This part closes the top of a press's hydraulic cylinder, at 694 bar, and so is pushed upward with 196 kN.

Heights are from the barrel's top face. The barrel has an M64 x 2 thread, 22 mm deep, and a smooth 60 mm bore from -28 mm down. The rising ram must be stopped at -45 mm. A return spring, 35 mm wide, comes up out of the ram, and its end anchor must sit at 27.5 mm. The anchor hangs on an M8 hexagon screw, turned from above to stretch the spring, which pulls up to 590 N. The screw's head is 5.3 mm high, on a 1 mm copper sealing ring.

Oil enters through a G1/4 fitting, with a thread 11 mm long. Its shoulder lies 34 mm from the axis and its centre at 15 mm. Nothing may stand higher than 47 mm, the top of the press's head. The cap is open to damp workshop air. Please plan for 1,500 a year.

The cap has four jobs: hold the pressure, let oil in, stop the ram and hang the spring. It is turned from 42CrMo4, with spigot, seal groove and thread cut in one chucking so that they run true to each other, and then blackened.

The thread has 16.9 mm of full engagement. Its shear is 196 kN / (π x 61.8 x 16.9 mm x 0.75) = 80 MPa. The 59.92 mm spigot goes on down to -45 mm, where its end stops the ram. The seal sits on it at -39 to -33.5 mm, in the smooth bore below the thread. The groove is 5.5 mm wide, for an O-ring and a back-up ring that keeps the pressure from squeezing it into the gap.

A 36 mm pocket takes the spring, and the oil reaches the ram through it. The head is 46 mm high. A 9 mm deep counterbore sinks the tension screw's head below its top and leaves a 9.5 mm web over the pocket. Two flats, 68 mm apart, seat the fitting and take a spanner.

The part in CadQuery (millimetres):

```python
"""Cylinder cap."""

import cadquery as cq

BORE = 60
THREAD_RELIEF = 3.15
CAP_D, CAP_FLATS, CAP_H, CAP_SPIGOT, CAP_THREAD, CAP_THREAD_L = 76, 68, 46, 45, 64, 22
CAP_POCKET, CAP_PORT, CAP_SEAL = 27.5, 15, -39
CAP_GROOVE_ROOT, CAP_GROOVE_WIDTH = 55.2, 5.5
ANCHOR_HOLE = 8.2
CAP_SINK_D = 22
CAP_SINK = 9
SPRING_ROOM = 36
G14 = 13.16
PORT_DEPTH = 12.5


def turned(steps):
    """A piece turned about z, from the (diameter, z) corners of its half section."""
    return cq.Workplane("XZ").polyline([(d / 2, z) for d, z in steps]).close().revolve(360, (0, 0), (0, 1))


spigot = BORE - 0.08
cap = turned([
    (0, CAP_POCKET), (SPRING_ROOM, CAP_POCKET), (SPRING_ROOM, -CAP_SPIGOT),
    (spigot - 2, -CAP_SPIGOT), (spigot, 2 - CAP_SPIGOT),
    # seal groove
    (spigot, CAP_SEAL), (CAP_GROOVE_ROOT, CAP_SEAL),
    (CAP_GROOVE_ROOT, CAP_SEAL + CAP_GROOVE_WIDTH), (spigot, CAP_SEAL + CAP_GROOVE_WIDTH),
    # thread and its relief
    (spigot, -CAP_THREAD_L), (CAP_THREAD, 2 - CAP_THREAD_L), (CAP_THREAD, -THREAD_RELIEF),
    (CAP_THREAD - 3, -THREAD_RELIEF), (CAP_THREAD - 3, 0),
    # head
    (CAP_D, 0), (CAP_D, CAP_H - 2), (CAP_D - 4, CAP_H), (0, CAP_H),
])

# wrench flats
cap = cap.intersect(cq.Workplane("XY").rect(CAP_FLATS, 2 * CAP_D).extrude(CAP_D, both=True))

result = (
    cap
    .faces(">X").workplane(origin=(0, 0, CAP_PORT))
    .cboreHole(11.8, G14, PORT_DEPTH, CAP_FLATS / 2)  # G1/4
    .faces(">Z").workplane(origin=(0, 0, CAP_H))
    .cboreHole(ANCHOR_HOLE, CAP_SINK_D, CAP_SINK)
)
```
